A servo rotor carries three rows of eight magnets on steel cores. One sheet of such a core is wanted, 1.84 million a year.

- Shaft: 22.06 mm across, round and without a key. The core must grip it, since the rows are turned 5° from each other on assembly.
- Magnets: flat-based, 12.4 mm wide and 3.7 thick, bonded on at 45° steps; their crowns must lie at radius 19.2.
- Row length 25.5 mm; magnets 25.3 long.
- Peak torque 11.1 N m, shared by all three cores.
- 4,750 rpm, up to about 110 °C.
- Inertia matters: no steel beyond what the magnets stand on.

Magnets with flat bases want flat seats, so the sheet is an octagon. Crowns at 19.2 mm less 3.7 mm of magnet put the flats 15.5 mm from the axis, 31 mm across. With the corners rounded to 0.5 mm, each flat is 12.43 mm wide, just enough for the 12.4 mm magnet.

The rotor turns with the main field, so its iron sees only ripple. M400-50A at 0.5 mm is fine enough, and 51 sheets make a row. One stroke of a compound die cuts bore and flats together, so the flats stay true to the bore without machining. The strip's own varnish bonds the stack.

The bore is 22 mm, held to ±0.03, on a 22.06 shaft. That is 0.06 tight, and still 0.03 at the largest bore, less the shaft's own tolerance. With no keyway, each row can be set at its own angle. The ring is 4.5 mm thick under the flats.

CAD program (CadQuery, mm):

```python
"""Rotor lamination."""

import math
import cadquery as cq

POLES = 8
CORE_AF = 31
CORE_CORNER_R = 0.5
CORE_BORE = 22
ROTOR_SHEET = 0.5

CORNER_RADIUS = CORE_AF / 2 / math.cos(math.pi / POLES)
ROTOR_OUTLINE = [
    (
        CORNER_RADIUS * math.cos((2 * k + 1) * math.pi / POLES),
        CORNER_RADIUS * math.sin((2 * k + 1) * math.pi / POLES),
    )
    for k in range(POLES)
]

lamination = (
    cq.Workplane("XY")
    .polyline(ROTOR_OUTLINE)
    .close()
    .extrude(ROTOR_SHEET)
    .edges("|Z")
    .fillet(CORE_CORNER_R)
    .faces(">Z")
    .workplane(origin=(0, 0, 0))
    .hole(CORE_BORE)
)

result = lamination
```
